The tilting frame of our felling head comes to rest against its hanger when upright. This part closes the top of the frame's hollow spine and carries the replaceable bar that takes the blow.

Datum: the front face of the spine's front plate, its middle, and its top edge. The front plate is 8 mm thick and 124 mm wide. Two 8 mm side cheeks have outer faces at y ±62; their tops are level with the front plate's as far back as x 95, then slope down.

The bar is 168 x 24 x 8 mm, held by M8 bolts at x 11, y ±72, with lock nuts below. Its top must stand 14 mm above the datum. The hanger strikes it at x 16 to 21, between y ±50, with 15 kN. Sideways there is room to y ±100. One per head, 150 a year.

The bar is 8 mm thick and must stand 14 mm high, so the cap is 6 mm plate. I laser-cut it from S355 and weld it to both cheeks.

The blow falls just behind the front plate. The cap therefore runs forward over that plate, to 1 mm past its face, and is supported along three edges: the front plate and the two cheeks. It goes back to x 95, where the level tops end, and so closes the spine against branches and chips.

The bolts are outside the cheeks, where a spanner reaches the nuts from below. For them the cap has an ear on each side, out to y ±84, with a plain 9 mm hole. The ears taper outward to the bar's width, 24 mm, and have rounded corners like the bar's ends. Behind them the plate returns to the spine's 124 mm through a 6 mm radius, so that no sharp notch is left beside the loaded ear.

The model, in CadQuery:

```python
"""Spine cap. Here x is 55 more than from the datum; z = 0 is the cap's underside, level with the datum."""

import cadquery as cq

CLEAR = {5: 5.5, 6: 6.6, 8: 9, 10: 11, 12: 13.5}
SPINE_HALF = 62
CAP_T = 6
CAP_REAR = 150
STOP_BOLT = (66, 72)
STOP_W = 24


def both_sides(half):
    """A half outline on the far side, followed by its mirror image."""
    return [*half, *((p[0], -p[1]) for p in reversed(half))]


x, y = STOP_BOLT
r = STOP_W / 2
part = (
    cq.Workplane("XY")
    .polyline(both_sides([(CAP_REAR, SPINE_HALF), (x + r + 8, SPINE_HALF), (x + r, y + r), (x - r, y + r)]))
    .close()
    .extrude(CAP_T)
)
part = part.edges("|Z").filter(lambda e: e.Center().x < x + r + 1).fillet(11)
part = part.edges("|Z").filter(lambda e: abs(e.Center().x - (x + r + 8)) < 0.1).fillet(6)
part = (
    part.faces(">Z")
    .workplane(origin=(0, 0, 0))
    .pushPoints([(x, y), (x, -y)])
    .hole(CLEAR[8])
)

result = part
```
